This body turns on a robot's base and carries its arm. Datum: the turning axis, and the seat on the turning reducer (z = 0, facing down).

- Reducer: 386 spigot, 16 M12 on 414.
- Hollow gear shaft on the axis: 125 × 13 bearing from z = 82, 100 mm seal above.
- Turning motor, upright: axis 143 behind, 52 right; face at z = 220; 114.3 spigot, four M12 on 200. The same bore, 32 deep, takes the pressed-in quill of the pinion's bearing, 96 across below it.
- Shoulder axis: 280 ahead, z = 385. The arm's reducer seats in the middle plane from the left: 250 spigot, 12 M16 on 200. Its motor adapter sits 55 right: 150 spigot, eight M10 on 262.
- Link bracket: face 158 left, centred 128 behind, z = 171; four M16 at 84 × 44, two 10 mm dowels 124 apart.
- Stop pin, 50 mm, hanging 284 ahead: 160 kN once, 28 mm below its seat.
- Shoulder range: from upright, 40° back to 85° forward. Just beyond, lugs on the arm meet two buffers, 50 × 30 with M12 studs, on a block 212 from the shoulder axis, 20° behind straight down; they sit 122 and 70 left.
- Shoulder 12,250 N m peak; turning 7,840 N m.
- Dusty; 300 a year.

Reducer seats, a gear chamber and a motor block on three sides of one body call for a casting. Ductile iron is stiff and stands the shock on the stop pin. The turret is sand cast lying on its side, with the mould parted at the middle plane, so walls narrow by 1.5° to left and right.

One cheek, 77 mm thick, carries the shoulder. The arm's reducer sits on its left and the motor adapter on its right; the reducer's screws pass through from the right, under the adapter. A slanting pad stands under the cheek at the front, solid from the middle plane to 130 mm on each side. Separate ribs can't be moulded here: they stand across the draw, and the sand in 20 mm gaps beside them is trapped. The pad is round in plan and its top falls outward, so it narrows to left and right and leaves the sand.

The gear chamber opens downward and is closed by the reducer. The motor stands on a hollow block behind.

The stop pin sits 78 mm deep in a boss. The mean pressure is 160 kN / (50 × 78) = 41 MPa. Tilting raises it to about 250 MPa at the mouth, acceptable for a single crash.

CAD program (FreeCAD, mm):

```python
"""Turret. Here z = 0 lies 270 below the seat on the turning reducer. The robot faces -x, and +y is its right. Axis 1 is the turning axis, axis 2 the shoulder's."""

import math
import FreeCAD as App
import Part
from FreeCAD import Vector

SHOULDER_OUT, SHOULDER_H = 280, 655
DRAFT, STOCK = 1.5, 3  # of sand castings
PITCH = {3: 0.5, 4: 0.7, 5: 0.8, 6: 1, 8: 1.25, 10: 1.5, 12: 1.75, 16: 2, 20: 2.5}
CLEAR = {3: 3.2, 4: 4.5, 5: 5.5, 6: 6.6, 8: 9, 10: 11, 12: 13.5, 16: 17.5, 20: 22}
HEAD = {3: (5.5, 2.5), 4: (7, 3), 5: (8.5, 4), 6: (10, 5), 8: (13, 6), 10: (16, 8), 12: (18, 10), 16: (24, 14), 20: (30, 17)}  # ISO 4762: across, key
R1_OD, R1_SPIGOT, R1_FLANGE, R1_CASE_BOLTS = 440, 386, (40, 85), (414, 16, 12)  # turret: RV-320C hollow
R2_OD, R2_CARRIER, R2_CARRIER_BOLTS = 325, 250, (200, 12, 16)  # shoulder: RV-500N
MOTOR_SPIGOT, MOTOR_CIRCLE = 114.3, 200
MOTOR_GLAND = (2.2, 1.2)  # wide, deep: for a 1.5 O-ring round each motor's spigot
MODULE, PINION_TEETH, WHEEL_TEETH, PINION_ANGLE = 2.5, 26, 96, 20  # spur stage of axis 1
QUILL_SEAT = 32
THIN_BEARING, END_FLOAT = (100, 125, 13), 0.4  # 6820, on the centre gear
REDUCER_Z = 185
STOP_PIN = (50, 126)
STOP_SUNK = 80
STOP_R = 284
BUFFER = (50, 30)
SHOULDER_STOP = (250, 212, (-122, -70), (-150, 0))  # angle, radius, heights of the buffers, block from its end to the parting
STOP_BLOCK = 56
ZERO_PIN = (8, 20, 8)  # across, long, sunk: two on each axis, which a straight edge touches together with the turret ahead, the lower arm upright and the forearm level
TURRET_R, TURRET_LOW, TURRET_TOP, CHAMBER_TOP = 270, 254, 378, 352
RIM_NOTCH = (238, 272, 30)  # the rim's lower edge is set back to this radius and height, but for this angle on each side of the front
FRONT_PAD_W, FRONT_PAD = 260, [(245, 284), (267, 284), (294, 356, 6), (280, 368, 6), (250, 374)]  # slanting pad under the cheek: wide, across the middle plane; radius and height. Its top falls outward, for draft
BLOCK, BLOCK_Y, BLOCK_TOP = (48, 246), (-158, 150), 490
HUB_R, CHEEK, CHEEK_SEAT, ADAPTER = 183, (-22, 55), 0, (290, 20, 150, 262)  # adapter: outside, thick, pilot, bolt circle
BRACKET_FOOT = (128, 441)
BRACKET_BOLTS = (84, 44)


def polar(r, angle):
    return r * math.cos(math.radians(angle)), r * math.sin(math.radians(angle))


def ring_of(circle, count, first=0):
    return [polar(circle / 2, first + 360 * k / count) for k in range(count)]


def corners(w, h):
    return [(a * w / 2, b * h / 2) for a in (-1, 1) for b in (-1, 1)]


def frame(origin, x_dir, z_dir):
    x_dir, z_dir = Vector(*x_dir), Vector(*z_dir)
    return App.Placement(Vector(*origin), App.Rotation(x_dir, z_dir.cross(x_dir), z_dir, "ZXY"))


def shift(x, y, z=0):
    return App.Placement(Vector(x, y, z), App.Rotation())


def turn(angle, axis=(0, 0, 1)):
    return App.Placement(Vector(0, 0, 0), App.Rotation(Vector(*axis), angle))


def placed(shape, at):
    return shape.transformed(at.toMatrix())


def facing(way, x=0, y=0, z=0):
    """A plane through a point that looks along a signed axis, Y or Z."""
    normal = [int(way[0] + "1") * (way[1] == name) for name in "XYZ"]
    return frame((x, y, z), (1, 0, 0), normal)


def radial(at, angle, radius, z, parting=None):
    """A plane that looks out from an axis; with a parting it lies on a drafted wall, which has this radius there."""
    lean = 0 if parting is None else math.copysign(DRAFT, z - parting)
    return at * turn(angle) * shift(radius - (z - (parting or 0)) * math.tan(math.radians(lean)), 0, z) * turn(90 - lean, (0, 1, 0))


PINION_AT = polar(MODULE * (PINION_TEETH + WHEEL_TEETH) / 2, PINION_ANGLE)
OWN_AXIS = App.Placement()
AXIS_2 = frame((-SHOULDER_OUT, 0, SHOULDER_H), (-1, 0, 0), (0, 1, 0))


# Holes are a plane, spots, steps of (across, deep) from the widest down, and whether they are reamed flat.
def tapped(plane, spots, d, engaged, through=0, pitch=0, counterbore=None):
    pitch = pitch or PITCH[d]
    deep = math.ceil(engaged + 2 * pitch)
    steps = [(d, deep), (round(d - pitch + 0.01, 1), through or math.ceil(deep + 2 * pitch))]
    return plane, spots, [counterbore, *steps] if counterbore else steps, False


def cleared(plane, spots, d, depth, sunk):
    return plane, spots, [(HEAD[d][0] + (1 if d < 8 else 2), sunk), (CLEAR[d], depth + 1)], False


def bolt_ring(bolts):
    return ring_of(bolts[0], bolts[1], 180 / bolts[1])


def zero_hole(plane):
    return plane, [(0, 0)], [(ZERO_PIN[0], ZERO_PIN[2] + 2)], True


def motor_seats(plane, spigot, depth):
    wide, deep = MOTOR_GLAND
    return [(plane, spigot + 2 * wide, deep, 0), (plane, spigot, depth, deep, 0.3)]


def buffer_holes(stop, axis):
    stop_angle, radius, heights, block = stop
    middle = axis * turn(stop_angle) * shift(radius, 0)
    return {f"buffer {k}": tapped(radial(middle, angle, STOP_BLOCK / 2, heights[k], block[1]), [(0, 0)], 12, 13) for k, angle in enumerate((90, -90))}


TURRET_FACE = REDUCER_Z + R1_FLANGE[1]
UNDER, MOTOR_PAD = facing("-Z", z=TURRET_LOW), facing("+Z", *PINION_AT, BLOCK_TOP)
CHEEK_LEFT, CHEEK_RIGHT = facing("-Y", -SHOULDER_OUT, CHEEK[0], SHOULDER_H), facing("+Y", -SHOULDER_OUT, CHEEK[1], SHOULDER_H)
BRACKET_PAD = facing("-Y", BRACKET_FOOT[0], BLOCK_Y[0], BRACKET_FOOT[1])
PIN_SEAT = facing("-Z", -STOP_R, 0, TURRET_LOW + 2)
TRUNK_PAD = (HUB_R + 2, 15)  # behind and above axis 2: its clip holds the harness upright over axis 1
INLET = radial(AXIS_2, -30, HUB_R, 16)
# plane, across, depth[, start[, lead]]
TURRET_SEATS = [(UNDER, R1_OD + 6, TURRET_FACE - TURRET_LOW, 0),
                (facing("-Z", z=TURRET_FACE), R1_SPIGOT, 30, 0, 1),
                (facing("-Z", z=CHAMBER_TOP), THIN_BEARING[1] + 0.02, THIN_BEARING[2] + END_FLOAT, 0, 1),
                (facing("-Z", z=CHAMBER_TOP + THIN_BEARING[2]), 112, 2, 0),
                (facing("-Z", z=CHAMBER_TOP + THIN_BEARING[2]), 100, 12, 2, 1),
                (PIN_SEAT, STOP_PIN[0], STOP_SUNK - 2, 0, 1.5), (MOTOR_PAD, 270, 0, -7), *motor_seats(MOTOR_PAD, MOTOR_SPIGOT, QUILL_SEAT),
                (CHEEK_LEFT, R2_OD + 6, 17, 0), (CHEEK_LEFT, R2_CARRIER, CHEEK_SEAT - CHEEK[0], 17, 1),
                *[(facing("-Y", BRACKET_FOOT[0] + u, BLOCK_Y[0], BRACKET_FOOT[1]), 96, 0) for u in (-33, 0, 33)],
                (CHEEK_RIGHT, ADAPTER[0] + 14, 0), (CHEEK_RIGHT, ADAPTER[2], 12, 0, 1)]
TURRET_HOLES = {
    "case": tapped(facing("-Z", z=TURRET_FACE), bolt_ring(R1_CASE_BOLTS), 12, 20),
    "motor": tapped(MOTOR_PAD, ring_of(MOTOR_CIRCLE, 4, 45), 12, 20),
    "carrier": cleared(CHEEK_RIGHT, bolt_ring(R2_CARRIER_BOLTS), 16, 66, 18),
    "adapter": tapped(CHEEK_RIGHT, ring_of(ADAPTER[3], 8, 22.5), 10, 16),
    "bracket": tapped(BRACKET_PAD, corners(*BRACKET_BOLTS), 16, 25),
    "dowels": (BRACKET_PAD, [(-62, 0), (62, 0)], [(10, 16)], True),
    "grease": tapped(facing("+Z", z=TURRET_TOP), [(-20, 190), (-20, -190)], 10, 16, 30, 1, (22, 7)),
    "inlet": tapped(INLET, [(0, 0)], 12, 10, HUB_R - 85, 1.5),
    "post": tapped(radial(AXIS_2 * shift(0, TRUNK_PAD[1]), 180, TRUNK_PAD[0], 32, 0), [(0, 0)], 8, 12),
    "front eye bolt": tapped(radial(AXIS_2, 90, HUB_R, 22), [(0, 0)], 16, 27),
    "rear eye bolt": tapped(facing("+Z", 150, -110, BLOCK_TOP + 4.5), [(0, 0)], 16, 23),
    "zero": zero_hole(radial(OWN_AXIS, 130, TURRET_R, 281)),
    "shoulder zero": zero_hole(radial(AXIS_2, 55, HUB_R, 10)),
    **buffer_holes(SHOULDER_STOP, AXIS_2),
    "fixture": (facing("+Z", z=TURRET_TOP), corners(250, 420), [(9, 62)], False),
    "fixture out": (facing("-Z", z=RIM_NOTCH[1]), corners(250, 420), [(9, 48)], False)}


def spin(profile, at=App.Placement(), arc=360):
    """Revolves (radius, height[, corner radius]) points about the plane's normal."""
    face = placed(Part.Face(outline(profile)), LEFT)
    return placed(face.revolve(Vector(0, 0, 0), Vector(0, 0, 1), arc), at)


def outline(points, inset=0):
    """A polygon of (x, y[, corner radius]) points; a convex one can be drawn inset."""
    turns = []
    for before, p, after in zip([points[-1], *points[:-1]], points, [*points[1:], points[0]]):
        corner = Vector(*p[:2])
        radius = p[2] - inset if len(p) > 2 else 0
        if not radius and not inset:
            turns.append((corner, None, corner))
            continue
        u = (Vector(*before[:2]) - corner).normalize()
        v = (Vector(*after[:2]) - corner).normalize()
        half = u.getAngle(v) / 2
        inward = (u + v).normalize()
        corner = corner + inward * (inset / math.sin(half))
        if radius:
            reach = radius / math.tan(half)
            turns.append((corner + u * reach, corner + inward * (radius / math.sin(half) - radius), corner + v * reach))
        else:
            turns.append((corner, None, corner))
    edges = []
    for (a, middle, b), (c, _, _) in zip(turns, [*turns[1:], turns[0]]):
        if middle:
            edges.append(Part.Arc(a, middle, b).toShape())
        edges.append(Part.LineSegment(b, c).toShape())
    return Part.Wire(edges)


def belt(circles, inset=0):
    """The outline drawn taut, anticlockwise, round (x, y, radius) circles; it passes inside those of negative radius."""
    runs = []
    for (x0, y0, r0), (x1, y1, r1) in zip(circles, [*circles[1:], circles[0]]):
        angle = math.degrees(math.atan2(y1 - y0, x1 - x0) - math.acos((r0 - r1) / math.hypot(x1 - x0, y1 - y0)))
        runs.append((Vector(x0, y0, 0) + Vector(*polar(r0 - inset, angle)), Vector(x1, y1, 0) + Vector(*polar(r1 - inset, angle))))
    edges = []
    for (a, b), (c, _) in zip(runs, [*runs[1:], runs[0]]):
        ahead, chord = b - a, c - b
        half = math.atan2(ahead.cross(chord).z, ahead.dot(chord)) / 2
        to_middle = App.Rotation(Vector(0, 0, 1), math.degrees(half)).multVec(ahead) * (chord.Length / 2 / math.cos(half) / ahead.Length)
        edges += [Part.LineSegment(a, b).toShape(), Part.Arc(b, b + to_middle, c).toShape()]
    return Part.Wire(edges)


def panel(w, h, r, x=0, y=0):
    return [(x + a * w / 2, y + b * h / 2, r) for a, b in ((-1, -1), (1, -1), (1, 1), (-1, 1))]


def slot(a, b, w):
    return [(*a, w / 2), (*b, w / 2)]


def prism(wire, z0, z1, at=App.Placement()):
    return placed(Part.Face(wire.translated(Vector(0, 0, z0))).extrude(Vector(0, 0, z1 - z0)), at)


def drafted(draw, points, z0, z1, edge=0, at=App.Placement()):
    """The outline or belt drawn from z0 toward z1, narrowing by the draft, with its far edges rounded."""
    near = draw(points).translated(Vector(0, 0, z0))
    far = draw(points, abs(z1 - z0) * math.tan(math.radians(DRAFT))).translated(Vector(0, 0, z1))
    solid = Part.makeLoft([near, far], True, True)
    if edge:
        solid = solid.makeFillet(edge, [e for e in solid.Edges if abs(e.CenterOfMass.z - z1) < 0.01])
    return placed(solid, at)


def slab(draw, points, z0, parting, z1, edge=0, at=App.Placement()):
    """A cast wall from z0 to z1, widest at the parting."""
    return drafted(draw, points, parting, z1, edge, at).fuse(drafted(draw, points, parting, z0, edge, at))


def barrel(x, y, d, z0, parting, z1, edge=2, at=App.Placement()):
    """A cast boss, widest at the parting."""
    lean = math.tan(math.radians(DRAFT))
    return spin([(0, z0), (d / 2 - lean * (parting - z0), z0, edge), (d / 2, parting), (d / 2 - lean * (z1 - parting), z1, edge), (0, z1)], at * shift(x, y))


def mill(plane, d, depth, start=-STOCK, lead=0):
    """A round step, from start down to depth; a lead-in marks a fit."""
    r = d / 2
    mouth = [(r, -start - lead), (r + lead + 0.2, 0.2 - start)] if lead else [(r, 0.2 - start)]
    return spin([(0, -depth), (r, -depth), *mouth, (0, 0.2 - start)], plane)


def drill(plane, spots, steps, reamed):
    tops = [-0.5, *(deep for _, deep in steps)]
    across, depth = steps[-1]
    profile = [(0, 0.5), *[p for (d, deep), top in zip(steps, tops) for p in ((d / 2, -top), (d / 2, -deep))], (0, -depth - (0 if reamed else 0.3 * across))]
    tool = spin(profile)
    return [placed(tool, plane * shift(*spot)) for spot in spots]


def stop_block(stop, axis, end):
    """From beside the hub out to this radius."""
    angle, radius, _, block = stop
    start = radius - BUFFER[0] / 2 - 2
    return drafted(outline, panel(end - start, STOP_BLOCK, 6, (start + end) / 2), block[1], block[0], 1.5, axis * turn(angle))


LEFT = facing("-Y")  # x and z of the turret, looking to the robot's left
ACROSS = frame((0, 0, 0), (0, 1, 0), (1, 0, 0))  # y and z


def roof(z):
    """What lies beyond a level face of the turret once it has its draft to both sides of the middle plane."""
    fall = 400 * math.tan(math.radians(DRAFT))
    return prism(outline([(0, z), (400, z - fall), (400, z + 200), (-400, z + 200), (-400, z - fall)]), -500, 500, ACROSS)


def turret_skin():
    x = -SHOULDER_OUT
    cheek = [(x, SHOULDER_H, HUB_R), (-668, 330, -320), (-245, 330, 48), (-110, 350, 30), (40, 500, -140)]
    skin = spin([(0, TURRET_LOW), (TURRET_R, TURRET_LOW), (TURRET_R, 290, 4), (259, 298, 4), (259, 320, 4), (267, 328, 4), (267, TURRET_TOP - 16, 8), (254, TURRET_TOP + 2), (0, TURRET_TOP + 2)])
    skin = skin.cut(roof(TURRET_TOP))
    hip = slab(outline, [(-262, 340), (-66, 340), (-104, 500), (-352, 500)], -170, 0, 170, at=LEFT)
    hip = hip.common(prism(outline([(-150, 340), (165, 340), (165, 366), (75, 415, 90), (44, 500), (-10, 500), (-35, 420, 80), (-150, 366)]), -400, 0, ACROSS))
    hip = hip.common(spin([(0, 340), (240, 340), (345, 500), (0, 500)]))
    block = slab(outline, panel(BLOCK[1] - BLOCK[0], 160, 10, sum(BLOCK) / 2, BLOCK_TOP + 7 - 80), -BLOCK_Y[1], 0, -BLOCK_Y[0] - 4, 6, LEFT)
    block = block.common(Part.makeCylinder(262, 220, Vector(0, 0, 300)))
    bracket_pad = slot((BRACKET_FOOT[0] - 33, BRACKET_FOOT[1]), (BRACKET_FOOT[0] + 33, BRACKET_FOOT[1]), 90)
    pin_boss = [(-335, TURRET_LOW + 1), (-250, TURRET_LOW + 1), (-240, 300), (-250, 362), (-312, 362), (-335, 335, 30)]  # the stop pin's boss
    front = Part.makeBox(200, FRONT_PAD_W, TURRET_TOP - TURRET_LOW, Vector(-TURRET_R - 100, -FRONT_PAD_W / 2, TURRET_LOW))
    for part in (spin([(0, 360), (125, 360), (44, 389), (0, 389)]),
                 slab(belt, cheek, -CHEEK[1], 0, -CHEEK[0], 12, LEFT),
                 barrel(x, SHOULDER_H, ADAPTER[0] + 8, -CHEEK[1] - STOCK, 0, 10, 2, LEFT),
                 hip,
                 block,
                 drafted(belt, bracket_pad, 120, STOCK - BLOCK_Y[0], at=LEFT),
                 slab(outline, pin_boss, -50, 0, 50, 3, LEFT),
                 spin(FRONT_PAD).common(front),  # solid, as gaps would trap the mould's sand
                 slab(outline, panel(30, 40, 6, 15 - TRUNK_PAD[0], TRUNK_PAD[1]), -8, 0, 48, 2, AXIS_2),
                 stop_block(SHOULDER_STOP, AXIS_2, 320)):
        skin = skin.fuse(part)
    return skin.removeSplitter()


def turret_rooms():
    chamber = [spin([(0, 200), (R1_OD / 2, 200), (R1_OD / 2, TURRET_FACE - STOCK), (R1_SPIGOT / 2 - STOCK, TURRET_FACE - STOCK),
                     (R1_SPIGOT / 2 - STOCK, 310), (225, 316, 12), (225, CHAMBER_TOP, 12), (44, CHAMBER_TOP), (44, 389), (20, 425), (0, 430)])]
    for start, end in ((RIM_NOTCH[2] - 180, 80), (100, 180 - RIM_NOTCH[2])):  # the rim also stays whole on the right, where the sprue stands
        notch = [(RIM_NOTCH[0], TURRET_LOW - 2), (TURRET_R + 2, TURRET_LOW - 2), (TURRET_R + 2, RIM_NOTCH[1]), (*RIM_NOTCH[:2], 2)]
        chamber.append(spin(notch, turn(start), end - start))
    chamber.append(drafted(outline, [(68, -112, 15), (180, -112, 15), (216, -30, 60), (216, 40, 60), (172, 128, 15), (68, 128, 15)], 330, 454, 10))
    chamber.append(spin([(0, 400), (54, 400), (54, BLOCK_TOP + 25), (0, BLOCK_TOP + 45)], facing("+Z", *PINION_AT)))
    chamber.append(spin([(0, 42), (34, 38), (38, 0), (22, 0), (20, 2 + STOCK - STOP_SUNK, 3), (0, 2 + STOCK - STOP_SUNK)], PIN_SEAT))
    sections = [outline(panel(w, h, r, x, y)).translated(Vector(0, 0, z))
                for z, w, h, r, x, y in ((340, 100, 130, 40, -150, 12), (400, 138, 76, 25, -176, 16), (465, 164, 36, 15, -200, 17))]
    chamber.append(Part.makeLoft(sections, True, False, False, 8))
    eye = [spin([(0, 20), (R2_OD / 2 - 2, 20), (R2_OD / 2, 0), (R2_OD / 2, -14), (72, -14), (72, -80), (70, -110), (0, -110)], CHEEK_LEFT),
           placed(Part.makeCylinder(8, 28, Vector(0, 0, 60 - HUB_R)), INLET)]
    return chamber + eye


def make_turret():
    turret = turret_skin()
    for room in turret_rooms():
        turret = turret.cut(room)
    for seat in TURRET_SEATS:
        turret = turret.cut(mill(*seat))
    for holes in TURRET_HOLES.values():
        turret = turret.cut(drill(*holes))
    return turret.removeSplitter()


result = make_turret()
Part.show(result)
```
